On each of two small gear shafts in a robot's wrist, an end screw clamps a pulley or a reducer's cam, and two ball bearings, against a collar. Something must pass that clamping force from one bearing to the other.

- Shaft: 8 mm, up to 5,900 rpm.
- Bearings: 8 x 16 x 5 mm, with 17 mm between their facing sides.
- Only the inner rings may be touched. Their faces are 10.5 mm across.
- The bore around the shaft narrows to 14 mm here and stands still.
- The M3 end screw clamps with about 3 kN.
- The outer bearing's outer ring can slide a little, so a small error in length does no harm.
- Two in each robot, 800 a year.

A plain sleeve between the inner rings keeps the clamping force out of the balls. It is 17 mm long and 10.4 mm outside. That covers almost the whole face of each ring, but touches neither the seals nor the bore around it.

The hole is 8.2 mm, so the sleeve slides over the shaft and lines up with the rings. The wall of 1.1 mm has an area of 32 mm², and 3 kN presses it with about 94 MPa. Ordinary steel takes that.

Free-cutting steel is chosen because the piece is all turning: drilled, parted off and faced to length. The two ends must be parallel, as a skewed end would tilt the rings. Tumbling removes burrs that could get into a bearing.

CAD program (build123d, mm):

```python
"""Bearing spacer."""

from build123d import *

B_688 = (8, 16, 5)
BELT_FLOOR = 55
CARTRIDGE_FROM = 21.5
SHAFT_SEAL = (10, 18, 4)
SPACER_D = 10.4
SNAP_GROOVE = 1.25
BEVEL_BEARING = CARTRIDGE_FROM + SHAFT_SEAL[2] + 2 * SNAP_GROOVE


def outline(points, plane=Plane.XY):
    """A sketch through corners (x, y) or (x, y, radius)."""
    with BuildSketch(plane) as sketch:
        Polygon(*[p[:2] for p in points], align=None)
        for x, y, radius in (p for p in points if len(p) == 3):
            fillet(sketch.vertices().sort_by_distance((x, y, 0))[0], radius)
    return sketch.sketch


def turned(profile, plane=Plane.XY, mode=Mode.ADD):
    """Revolves corners (radius, height) or (radius, height, fillet) about the plane's Z."""
    section = Plane(plane.origin, x_dir=plane.x_dir, z_dir=-plane.y_dir)
    return revolve(outline(profile, section), Axis(plane.origin, plane.z_dir), mode=mode)


def spacer_profile(long):
    return [(SPACER_D / 2, 0), (SPACER_D / 2, long)], [(B_688[0] / 2 + 0.1, 0), (B_688[0] / 2 + 0.1, long)]


def lathe(profile):
    """Revolves an outside and an inside line, both given with rising z."""
    outside, inside = profile
    return turned(outside + inside[::-1])


BEARING_SPACER = BELT_FLOOR - BEVEL_BEARING - 2 * B_688[2]

with BuildPart() as spacer:
    lathe(spacer_profile(BEARING_SPACER))

result = spacer.part
```
